This piece joins a quadcopter's carbon arm to its folding hinge. Two per aircraft, 200 a year. Datum: hinge axis z, mid-height; x runs out along the arm.

- Plates at z ±15.1 carry a 10 mm post. Bushes are 12 mm outside with 1 mm flanges; leave 0.2 mm end play.
- Tube, 25 mm outside: axis at y 17, starting at x 9.5. Three leads enter it from behind, passing the hinge at y 13.
- A 6.96 mm lock pin rises 5.2 mm from the lower plate; the top 1.2 mm of that is tapered. Open, it stands at (24.6, -9.9) in the front bracket or (30.8, 3.2) in the rear; folded, at (-6.0, 25.8) or (-4.3, 30.7). One piece must suit both, and the pin slides underneath between positions.
- Stops, just past each end: a 6 mm post at (-9, 25), open; a 7 mm screw head, 4 mm high, at (15.0, -17.9), folded.

At x 338 the arm carries 25 N upward or 30 N sideways.

The sideways push loads the lock most: 30 x 338/26.5 = 383 N. The pin's full diameter overlaps the socket by 2.9 mm, so its seat sees 19 MPa. That is modest for 6061-T6, which I mill and anodise.

The body is 28 mm high; with two 1 mm flanges it leaves the 0.2 mm of end play. The tube sits 30.5 mm deep in a 25.1 mm bore, with room for adhesive, and a 3 mm cross pin backs the bond. A 16 mm passage behind it and a rounded notch beside the hinge boss let the leads out.

An ear 8 mm thick reaches out low down to hold the front bracket's open seat and to meet the screw head. Open seats are full 7 mm bores, 4.7 mm deep. Folded ones break out of the edge as notches, enough to keep the arm from swinging open.

The sleeve is rounded on the side away from the hinge, but its underside stays flat out to x 27, so the pin has a track.

The model, in build123d:

```python
"""Root socket A. The pivot is the z axis; the tube leaves along +x on the +y side of it. The lock pin rides on the flat underside from seat to seat.
The open seat is a full bore; the folded one is a notch in the toe, which keeps the arm from swinging open."""

import math
from collections import namedtuple
from build123d import *

PIN_HOLE = 3
TUBE_SEAT = 25.1
SEAT_LEAD = 0.4
TUBE_OFFSET = 17
Station = namedtuple("Station", "x y z sweep fold bulkhead_y lock_r lock_turn")  # pivot, angle from abeam, turn to the folded seat; the lock from pivot and arm
FRONT, REAR = Station(61, -141, 195, -40, 125, -128, 26.5, -22), Station(45, 195.5, 95, 24, 92, 192, 31, 6)  # folds and locks
BUSH_D = 12
SOCKET_D, SOCKET_TOE, SOCKET_COLLAR, SOCKET_TRACK, SOCKET_END, TUBE_START, SOCKET_WAY, PIN_X = 28, -6, 4, 27, 40, 9.5, 16, 30
HINGE_R, NOTCH_R, EAR_L, EAR_SLANT, EAR_R, EAR_T, EAR_END = 8.5, 6.5, 33.5, -19, 7, 8, -1
LOCK_BORE = 7
LOCK_SEAT = 4.7
CUT = Mode.SUBTRACT


def polar(radius, angle):
    return radius * math.cos(math.radians(angle)), radius * math.sin(math.radians(angle))


def block(x=(-400, 400), y=(-400, 400), z=(-400, 400)):
    return Solid.make_box(x[1] - x[0], y[1] - y[0], z[1] - z[0], Plane((x[0], y[0], z[0])))


def rod(d, start, way, length):
    return Solid.make_cylinder(d / 2, length, Plane(start, z_dir=way))


def rounded(corners):
    """A face through corners (x, y, radius)."""
    face = Face(Wire.make_polygon([c[:2] for c in corners]))
    face = face if face.normal_at().Z > 0 else -face
    for x, y, radius in corners:
        if radius:
            face = face.fillet_2d(radius, [face.vertices().sort_by_distance((x, y, 0))[0]])
    return face


def on_ear(along, out=0):
    """A point of the socket, measured along and out from the leading edge of its ear."""
    return tuple(Vector(polar(along, EAR_SLANT)) + Vector(polar(HINGE_R + out, EAR_SLANT - 90)))[:2]


NOTCH_Y = HINGE_R + NOTCH_R
SOCKET_FLANK = [(-HINGE_R, -11), (SOCKET_END, TUBE_OFFSET - SOCKET_D / 2)]  # the wall that rises from the ear
OPEN_SEATS, FOLDED_SEATS = ([polar(s.lock_r, s.lock_turn + share * s.fold) for s in (FRONT, REAR)] for share in (0, 1))


def socket_outline():
    """Seen from above, before the sleeve is rounded. The leads leave by the notch between hinge boss and toe."""
    far, toe = TUBE_OFFSET + SOCKET_D / 2, NOTCH_Y + NOTCH_R
    with BuildSketch() as outline:
        add(rounded([(*on_ear(0), 0), (*on_ear(EAR_L), EAR_R), (SOCKET_END, EAR_END, 0), (SOCKET_END, far, 0), (SOCKET_TOE, far, 0), (SOCKET_TOE, toe, 2), (0, toe, 0), (0, 0, 0)]))
        Circle(HINGE_R)
        with Locations((0, NOTCH_Y)):
            Circle(NOTCH_R, mode=CUT)
    return outline.sketch.face()


half, (near, far) = SOCKET_D / 2, SOCKET_FLANK
with BuildPart() as socket:
    extrude(socket_outline(), half, both=True)
    with BuildSketch(Plane.XY.offset(EAR_T - half)):
        add(rounded([(*near, 0), (*far, 0), (SOCKET_END, -SOCKET_END, 0), (near[0], -SOCKET_END, 0)]))
    extrude(amount=SOCKET_D, mode=CUT)
    corners = block(x=(SOCKET_COLLAR, 400), y=(TUBE_OFFSET, 400), z=(0, 400)) + block(x=(SOCKET_TRACK, 400), y=(TUBE_OFFSET, 400))
    add(corners - rod(SOCKET_D, (0, TUBE_OFFSET, 0), (1, 0, 0), 2 * SOCKET_END), mode=CUT)
    with Locations(Plane((SOCKET_END, TUBE_OFFSET, 0), z_dir=(1, 0, 0))):
        CounterBoreHole(SOCKET_WAY / 2, TUBE_SEAT / 2, SOCKET_END - TUBE_START, SOCKET_END)
        CounterSinkHole(SOCKET_WAY / 2, TUBE_SEAT / 2 + SEAT_LEAD, SOCKET_END, counter_sink_angle=90)
    Hole(BUSH_D / 2)
    with Locations((PIN_X, TUBE_OFFSET)):
        Hole(PIN_HOLE / 2)
    add([rod(LOCK_BORE, (x, y, -half), (0, 0, 1), LOCK_SEAT) for x, y in OPEN_SEATS + FOLDED_SEATS], mode=CUT)

result = socket.part
```
